The collar closes a humanoid robot's chest round its neck and shows the status lamps. Datum: the top of the frame's roof plate, on the neck's axis. The plate has four M3 threads, 62 mm to each side and 24 mm ahead and behind. The turning neck sweeps a circle of 82 mm, up to 66 mm above the plate.

Front and back chest covers surround the collar. Their edges leave it a field about 152 mm wide that reaches about 40 mm below the plate in front and about 6 mm below it behind. A strip with five 3 mm lamps, 10 mm apart, is glued in behind the front wall, 22 mm below the plate and 92 mm ahead; the lamps point forward. It takes knocks from hands, indoors, and must not feed a fire. Yearly number: 200.

It joins a curved chest to a round neck in one thin piece, so I mould it in PC-ABS V0, with the tool opening up and down.

The neck ring tapers from 95 mm to 89 at its top, which lets it leave the mould. With a wall of 1.8 mm the mouth is 85.4 mm wide, and the turning neck has 1.7 mm to spare. The front wall is thicker, about 3.5 mm.

Four tapered posts, 29.5 mm long, stand on the roof plate. The screws go down inside them and clamp only 4 mm of plastic at the bottom, so M3 x 10 is long enough and the heads are out of sight.

The lamps' holes point forward, across the mould's opening. A slide for five 3.1 mm holes would not pay at 200 a year, so they are drilled in a jig. Six upright ribs inside the wall seat the strip, between the lamps and at the strip's ends. They are 2 mm thick and grow a little upward, to leave the mould. A solid pad would make the wall about 8 mm thick at the lamps, and a solid foot would make the neck ring about as thick in front; PC-ABS would sink and form voids in both. So the foot is hollowed from below too, to a wall of 2 to 3 mm.

The model, in CadQuery:

```python
"""Collar. X is the robot's left, y its back, z up from the floor; the top of the roof plate is z = 1438, and the neck's axis is x = y = 0."""

import math
import cadquery as cq

CLEARANCE = {2: 2.4, 2.9: 3.4, 3: 3.4, 4: 4.5, 5: 5.5, 6: 6.6}
ROOF_Z = 1432
PLATE_T = 6
CHEST_HALF = 163
CHEST_T = 2.1
COLLAR_D = 89
COLLAR_TOP = 1504
CHEST = [(1140, -85, 85, -100, 72, 5, 0), (1165, -99, 99, -104, 80, 4.4, 0), (1205, -119, 119, -108, 90, 3.4, 0), (1250, -142, 142, -111, 96, 2.8, 0), (1295, -166, 166, -113, 98, 2.6, 0),
         (1335, -171, 171, -115, 98, 2.6, 0), (1380, -171, 171, -113, 96, 2.6, 0), (1416, -170, 170, -100, 88, 2.7, 0), (1445, -168, 168, -76, 72, 2.9, 0), (1472, -164, 164, -46, 50, 3.0, 0)]


def sin(degrees):
    return math.sin(math.radians(degrees))


def outline(work, *points):
    """A polygon of (u, v), or (u, v, radius) where the corner is round."""
    ends = []
    for before, here, after in zip(points[-1:] + points[:-1], points, points[1:] + points[:1]):
        p = cq.Vector(*here[:2])
        if len(here) == 2:
            ends.append((p, None, p))
            continue
        a, b = (cq.Vector(*before[:2]) - p).normalized(), (cq.Vector(*after[:2]) - p).normalized()
        half = math.acos(a.dot(b)) / 2
        ends.append((p + a * (here[2] / math.tan(half)), p + (a + b).normalized() * (here[2] / math.sin(half) - here[2]), p + b * (here[2] / math.tan(half))))
    work = work.moveTo(ends[0][0].x, ends[0][0].y)
    for (_, middle, b), (c, _, _) in zip(ends, ends[1:] + ends[:1]):
        if middle is not None:
            work = work.threePointArc((middle.x, middle.y), (b.x, b.y))
        work = work.lineTo(c.x, c.y)
    return work.close()


def both_sides(*half):
    """The points of an outline's right half, then their mirror images."""
    return (*half, *((-p[0], *p[1:]) for p in half[::-1] if p[0]))


def spun(*points):
    """(diameter, z) or (diameter, z, radius), revolved about z."""
    return outline(cq.Workplane("XZ"), *[(p[0] / 2, *p[1:]) for p in points]).revolve(360, (0, 0, 0), (0, 1, 0))


def last_below(values, limit):
    """The index of the last of the rising values that is not above the limit."""
    return sum(v <= limit for v in values) - 1


def section(z, x0, x1, y0, y1, n, mid, draft):
    """A level outline, widest at y = mid, from where both halves lean in by the draft; n: 2 is an ellipse, 4 nearly square."""
    x, half, edges = (x0 + x1) / 2, (x1 - x0) / 2, []
    for deep in (y1 - mid, y0 - mid):
        lean, turns = abs(deep) * math.tan(math.radians(draft)), [k * math.pi / 400 for k in range(401)]
        rise = [abs(math.sin(t)) ** (2 / n) if 0 < k < 400 else 0 for k, t in enumerate(turns)]
        fine = [cq.Vector(x + (half - lean * r) * math.copysign(abs(math.cos(t)) ** (2 / n), math.cos(t)), mid + deep * r, z) for t, r in zip(turns, rise)]
        run = [0]
        for a, b in zip(fine, fine[1:]):
            run.append(run[-1] + (b - a).Length)
        spots = [(last_below(run, run[-1] * k / 14), run[-1] * k / 14) for k in range(1, 14)]
        points = [fine[0], *(fine[i] + (fine[i + 1] - fine[i]) * ((s - run[i]) / (run[i + 1] - run[i])) for i, s in spots), fine[-1]]
        ways = [cq.Vector(-lean, way * deep, 0).normalized() * (run[-1] / 14) for way in (1, -1)]
        edges.append(cq.Edge.makeSpline(points, ways, parameters=list(range(15)), scale=False))
    return cq.Wire.assembleEdges(edges)


def skin(rows, wall=0.0, count=14, draft=0):
    """A smooth solid through rows, or the same a wall further in. It is lofted through even steps that never overshoot the rows."""
    slope = lambda k, i: (rows[min(k + 1, len(rows) - 1)][i] - rows[max(k - 1, 0)][i]) / (rows[min(k + 1, len(rows) - 1)][0] - rows[max(k - 1, 0)][0])
    rows = [(r[0], *(r[i] + wall * math.hypot(1, slope(k, i)) * (1 if i % 2 else -1) for i in range(1, 5)), *r[5:]) for k, r in enumerate(rows)]
    steps = [b[0] - a[0] for a, b in zip(rows, rows[1:])]
    rates = [[(v - u) / h for u, v in zip(a, b)] for a, b, h in zip(rows, rows[1:], steps)]
    slopes = [rates[0], *([2 * p * q / (p + q) if p * q > 0 else 0 for p, q in zip(a, b)] for a, b in zip(rates, rates[1:])), rates[-1]]
    wires = []
    for i in range(count):
        z = rows[0][0] + i * sum(steps) / (count - 1)
        k = min(last_below([r[0] for r in rows], z), len(steps) - 1)
        t, h = (z - rows[k][0]) / steps[k], steps[k]
        wires.append(section(*[(1 + 2 * t) * (1 - t) ** 2 * a + t * (1 - t) ** 2 * h * p + t * t * (3 - 2 * t) * b + t * t * (t - 1) * h * q for a, b, p, q in zip(rows[k], rows[k + 1], slopes[k], slopes[k + 1])], draft))
    return cq.Workplane(obj=cq.Solid.makeLoft(wires))


def ruled(*sections):
    """A solid with straight sides through (points, y) pairs."""
    wires = [outline(cq.Workplane("XZ", origin=(0, y, 0)), *points).val() for points, y in sections]
    return cq.Workplane(obj=cq.Solid.makeLoft(wires, True))


SCREW_GRIP = 4
SCREWS_AT = [(x, y, ROOF_Z + PLATE_T + 4) for x in (62, -62) for y in (-24, 24)]      # under the heads
LIGHTS_Y = -92
LIGHTS_Z = 1416


def chest_skin(inset):
    """It runs on below the shell, the more the further in it lies."""
    return skin([(CHEST[0][0] - 2 * inset, *CHEST[0][1:]), *CHEST[1:]], inset, draft=2)


def chest_front_view(inset):
    """The shoulders' slope and the flat sides, with draft to the front and the back."""
    view = lambda i: both_sides((CHEST_HALF - i, 1100), (CHEST_HALF - i, 1437 - i), (150 - i / 2, 1440 - i), (141 - i / 2, 1450 - 1.1 * i), (60, 1469 - 1.1 * i))
    return ruled((view(inset + 2.6), -130), (view(inset), 0), (view(inset + 2.6), 130))


def chest(inset):
    """What lies so far inside the lattice frame's outer face."""
    return chest_skin(STEP + inset).intersect(chest_front_view(inset))


def collar_block():
    view = lambda g: both_sides((62 + g, 1400 - g, 20 + g), (75 + g, 1452, 40), (76 + g, 1520))
    side = (
        cq.Workplane("YZ")
        .polyline([(-130, 1390), (0, 1390), (20, 1434), (130, 1431), (130, 1530), (-130, 1530)])
        .close()
        .extrude(100, both=True)
    )
    return ruled((view(2.6), -130), (view(0), 0), (view(2.6), 130)).intersect(side)


STEP = 1.4      # the breastplate stands so far proud of the lattice frame


def chest_shell():
    """The shell around the neck, before the collar is parted from it."""
    plate = (
        cq.Workplane("XZ", origin=(0, -20, 0))
        .polyline(both_sides((144, 1364), (144, 1428), (74, 1444), (74, 1480)))
        .close()
        .extrude(110)
    )
    return (
        chest_skin(STEP)
        .intersect(chest_front_view(0))
        .union(chest_skin(0).intersect(plate.intersect(chest_front_view(0.01))))
        .cut(chest(CHEST_T))
    )


def collar_bore(wall, top=COLLAR_TOP + 1):
    return spun((0, 1455), (COLLAR_D + 8.6 - 2 * wall, 1455), (COLLAR_D - 2 * wall, top), (0, top))


LIGHTS_X = (-20, -10, 0, 10, 20)
RIBS_X = (-24, -15, -5, 5, 15, 24)      # they seat the lamps' strip

foot = 1467.5
inside = chest(CHEST_T / 2)

collar = (
    chest_shell()
    .intersect(collar_block())
    .union(spun((0, foot - 12), (113, foot - 12), (112, foot + 1.8), (COLLAR_D + 6, foot + 1.8, 9), (COLLAR_D, COLLAR_TOP), (0, COLLAR_TOP)).cut(inside))
    .cut(collar_bore(1.9))
    .cut(spun((0, foot - 12), (109, foot - 12), (108, foot - 0.3), (91, foot - 0.3, 9), (88, foot + 12), (0, foot + 12)))      # hollows the foot from below
)

# posts that grow by their draft
length = foot - ROOF_Z - PLATE_T
boss = spun((0, 0), (10, 0), (10 + 2 * length * sin(1), length), (0, length))
for x, y, z in SCREWS_AT:
    collar = collar.union(boss.translate((x, y, z - SCREW_GRIP)))

rib = (
    cq.Workplane("YZ", origin=(-26, 0, 0))
    .polyline([(-110, LIGHTS_Z - 2.5), (LIGHTS_Y, LIGHTS_Z - 2.5), (LIGHTS_Y, LIGHTS_Z + 2.5), (LIGHTS_Y + 0.3, LIGHTS_Z + 12), (-110, LIGHTS_Z + 12)])
    .close()
    .extrude(52)
    .intersect(inside)
)
for x in RIBS_X:
    blade = (
        cq.Workplane("XZ", origin=(0, -80, 0))
        .polyline([(x - 1, LIGHTS_Z - 3), (x + 1, LIGHTS_Z - 3), (x + 1.2, LIGHTS_Z + 12), (x - 1.2, LIGHTS_Z + 12)])
        .close()
        .extrude(30)
    )
    collar = collar.union(blade.intersect(rib))

screw_hole = spun((0, 35), (7.6, 35), (6.2, 0), (CLEARANCE[3], 0), (CLEARANCE[3], -SCREW_GRIP - 0.01), (0, -SCREW_GRIP - 0.01))
for place in SCREWS_AT:
    collar = collar.cut(screw_hole.translate(place))

lights = (
    cq.Workplane("XZ", origin=(0, -60, 0))
    .pushPoints([(x, LIGHTS_Z) for x in LIGHTS_X])
    .circle(3.1 / 2)
    .extrude(70)
)

result = collar.cut(lights)
```
